We need the piece that carries a pair of wheels under a small brick-built toy rover. Datum: the centre of its underside.

- It lies between 2 by 2 studs below and a 2 by 2 piece above: 8.0 mm pitch, studs 4.88 mm across and 1.7 mm high, 3.2 mm layer height. The plate below is 15.8 mm wide.
- The wheels turn about one crosswise line, 0.8 mm above the datum. Each wheel has a 3.4 mm bore from 8.7 to 12.9 mm out, with a 0.3 mm chamfer at its inner mouth. Behind the bore is a window, 4.2 mm wide, that ends at a closed cap 13.85 mm out.
- Wheels go on and come off by hand, and spin freely.
- Worst load: 10 N upward on a wheel, at its outer edge 15.0 mm out.

Indoor play. 120,000 a year.

The wheel must snap on, run freely and carry 10 N far out, so I mould the plate and two split pins as one ABS piece.

Each pin is 3.2 mm across in the 3.4 mm bore. Its 3.65 mm lip catches 0.125 mm a side in the window, with ramps of 25 degrees going on and 40 coming off. The shoulder stands 8.6 mm out, so the load bends the root with 10 × 6.4 = 64 N mm, or 20 MPa. A slot right down to the root would double that. It is 3.4 mm long in a 5.15 mm pin, and the solid root has a 0.4 mm fillet.

The slot stands upright and the parting steps up to the pins' middle, so the mould needs no slides. The collar's root is cut away underneath to clear the plate below. Walls of 1.48 mm and a central tube press 0.02 mm into each stud.

The model, in FreeCAD:

```python
"""Wheel plate. A 2 x 2 plate with a wheel pin on each side."""

import math
import FreeCAD as App
import Part
from FreeCAD import Vector

PITCH = 8.0
SIDE_PLAY = 0.1
PLATE_H = 3.2
STUD_D = 4.88
STUD_H = 1.7
WALL = 1.48
ROOF = 1.1
GRIP = 0.02  # how far a stud, pin or rod presses into a stiff seat, a side; brick moulds hold these faces to 0.01
SOCKET_D = STUD_D - 2 * GRIP
SOCKET_H = PLATE_H - ROOF
TUBE_D = 6.8
TUBE_WAIST = PITCH * math.sqrt(2) - SOCKET_D  # across the shallow flutes in which four studs bear on it
TUBE_FLUTE_R = 4.0
TUBE_BORE_D = 4.85  # grips one stud
DRAFT = 0.6
EDGE_R = 0.15
CORNER_R = 0.6  # between the walls of a hollow
ROOF_R = 0.35  # between them and its roof
LEAD_IN = 0.3
BEAD_RAMPS = (25, 40)  # degrees, on the way in and on the way out
BEAD_LAND = 0.15
BEAD_FADE = 0.1  # how far under its shank a bead runs out beside the slot
END_PLAY = 0.1
ROOT = WALL / 2  # how far a pin, neck or knuckle is rooted in the wall that carries it
WHEEL_W = 6.3
WHEEL_FACE_Y = 15.0
WHEEL_RIB = (2.1, 4.3)  # from the outer face
CAP_T = 1.15
AXLE_Z = 0.8  # above the wheel plate's underside
AXLE_D = 3.2
AXLE_LIP_D = 3.65
AXLE_COLLAR_D = 4.6
AXLE_ROOT_R = 0.4
AXLE_SLOT = (1.1, 3.4)  # wide, long: the root stays solid
SIDES = (-1, 1)


def span(studs):
    return studs * PITCH - 2 * SIDE_PLAY


SIDE = span(2) / 2


def lean(height, draft=DRAFT):
    return height * math.tan(math.radians(draft))


def grid(along, across, z=0):
    """The centres of a grid of studs or tubes"""
    return [Vector((i - (along - 1) / 2) * PITCH, (j - (across - 1) / 2) * PITCH, z)
            for i in range(along) for j in range(across)]


def polar(radius, angle):
    return Vector(radius * math.cos(angle), radius * math.sin(angle), 0)


def rectangle(length, width, z):
    x, y = length / 2, width / 2
    return Part.makePolygon([Vector(-x, -y, z), Vector(x, -y, z), Vector(x, y, z), Vector(-x, y, z), Vector(-x, -y, z)])


def split_pin(shank_d, length, lip_d, lip_h, slot):
    """A pin that ends at z = 0, split across x. Each prong has a bead with a ramp on both sides, so that it snaps in and pulls out again."""
    ramp_in, ramp_out = (math.tan(math.radians(angle)) for angle in BEAD_RAMPS)
    shank, proud = shank_d / 2, (lip_d - shank_d) / 2
    bead, shift = shank - BEAD_FADE, proud + BEAD_FADE
    crest = proud / ramp_out - lip_h
    lead = -crest - BEAD_LAND

    profile = [(0, -length), (shank, -length), (shank, -lead), (shank - lead * ramp_in, 0), (0, 0), (0, -length)]
    face = Part.Face(Part.makePolygon([Vector(x, 0, z) for x, z in profile]))
    pin = face.revolve(Vector(0, 0, 0), Vector(0, 0, 1), 360)

    foot = crest - shift / ramp_out
    profile = [(0, foot), (bead - shift, foot), (bead, crest), (bead, -lead), (bead - lead * ramp_in, 0), (0, 0), (0, foot)]
    for way in SIDES:
        face = Part.Face(Part.makePolygon([Vector(way * shift, y, z) for y, z in profile]))
        pin = pin.fuse(face.revolve(Vector(way * shift, 0, 0), Vector(0, 0, 1), 360)).removeSplitter()

    slot_r = slot[0] / 2
    slot_end = slot_r - slot[1]
    gap = Part.makeBox(slot[0], 2 * lip_d, slot[1], Vector(-slot_r, -lip_d, slot_end))
    gap = gap.fuse(Part.makeCylinder(slot_r, 2 * lip_d, Vector(0, -lip_d, slot_end), Vector(0, 1, 0))).removeSplitter()
    return pin.cut(gap).removeSplitter()


def stud():
    knob = Part.makeCylinder(STUD_D / 2, STUD_H)
    return knob.makeFillet(LEAD_IN, [e for e in knob.Edges if e.BoundBox.ZMin > STUD_H - GRIP])


def block(along, across, height=PLATE_H):
    """The outside of a plate, brick or tile."""
    inset = 2 * lean(height)
    body = Part.makeLoft([rectangle(span(along), span(across), 0),
                          rectangle(span(along) - inset, span(across) - inset, height)], True, True)
    body = body.makeFillet(EDGE_R, [e for e in body.Edges if e.CenterOfMass.z > GRIP])
    return body.multiFuse([stud().translated(point) for point in grid(along, across, height)]).removeSplitter()


def tube():
    """The outside of a tube, with four flutes and rounded corners between them"""
    tube_r = TUBE_D / 2
    flute_at = TUBE_WAIST / 2 + TUBE_FLUTE_R
    corner_at = tube_r - CORNER_R
    reach = TUBE_FLUTE_R + CORNER_R
    half = math.acos((flute_at ** 2 + corner_at ** 2 - reach ** 2) / (2 * flute_at * corner_at))
    edges = []
    for i in range(4):
        turn = math.radians(45 + 90 * i)
        flute = polar(flute_at, turn)
        outer, middle, inner = [], [], []
        for way in SIDES:
            corner = polar(corner_at, turn + way * half)
            outward = polar(1, turn + way * half)
            inward = (flute - corner) * (1 / reach)
            between = outward + inward
            between.normalize()
            outer.append(polar(tube_r, turn + way * half))
            middle.append(corner + between * CORNER_R)
            inner.append(corner + inward * CORNER_R)
        edges += [
            Part.Arc(outer[0], middle[0], inner[0]).toShape(),
            Part.Arc(inner[0], polar(TUBE_WAIST / 2, turn), inner[1]).toShape(),
            Part.Arc(inner[1], middle[1], outer[1]).toShape(),
            Part.Arc(outer[1], polar(tube_r, turn + math.pi / 4), polar(tube_r, turn + math.pi / 2 - half)).toShape(),
        ]
    return Part.Face(Part.Wire(edges)).extrude(Vector(0, 0, SOCKET_H))


def stud_room(along, across):
    """The hollow under a piece. Its walls, tubes and posts grip without draft as high as a stud reaches"""
    length, width = span(along) - 2 * WALL, span(across) - 2 * WALL
    room = Part.makeBox(length, width, SOCKET_H, Vector(-length / 2, -width / 2, 0))
    room = room.makeFillet(CORNER_R, [e for e in room.Edges if e.BoundBox.ZLength > SOCKET_H / 2])
    centres = grid(along - 1, across - 1)
    for point in centres:
        room = room.cut(tube().translated(point))
    room = room.makeFillet(ROOF_R, [e for e in room.Edges if e.BoundBox.ZMin > SOCKET_H - GRIP])
    bore = Part.makeCylinder(TUBE_BORE_D / 2, SOCKET_H)
    bore = bore.makeFillet(ROOF_R, [e for e in bore.Edges if e.BoundBox.ZMin > SOCKET_H - GRIP])
    return room.multiFuse([bore.translated(point) for point in centres])


def studded_plate(along, across):
    return block(along, across).cut(stud_room(along, across))


def make_plate_2x2():
    return studded_plate(2, 2)


def wheel_pin():
    """A pin along +y, solid at its filleted root and split at its end, whose lip snaps into the wheel's window"""
    shoulder = WHEEL_FACE_Y - WHEEL_W - END_PLAY
    tip = WHEEL_FACE_Y - CAP_T - END_PLAY
    pin = split_pin(AXLE_D, tip - SIDE, AXLE_LIP_D, WHEEL_RIB[0] - CAP_T - END_PLAY, AXLE_SLOT)
    pin.Placement = App.Placement(Vector(0, tip, AXLE_Z), App.Rotation(Vector(1, 0, 0), -90))
    collar = Part.makeCylinder(AXLE_COLLAR_D / 2, shoulder - SIDE + ROOT, Vector(0, SIDE - ROOT, AXLE_Z), Vector(0, 1, 0))
    pin = pin.fuse(collar).removeSplitter()
    root = [e for e in pin.Edges
            if isinstance(e.Curve, Part.Circle)
            and abs(e.Curve.Radius - AXLE_D / 2) < 1e-4
            and abs(e.CenterOfMass.y - shoulder) < GRIP]
    pin = pin.makeFillet(AXLE_ROOT_R, root)
    depth = 2 * SIDE + SIDE_PLAY
    return pin.cut(Part.makeBox(PITCH, depth, PITCH, Vector(-PITCH / 2, -depth / 2, -PITCH)))  # clears the plate below


pin = wheel_pin()
plate = make_plate_2x2().multiFuse([pin, pin.rotated(Vector(0, 0, 0), Vector(0, 0, 1), 180)])

result = plate.removeSplitter()
Part.show(result)
```
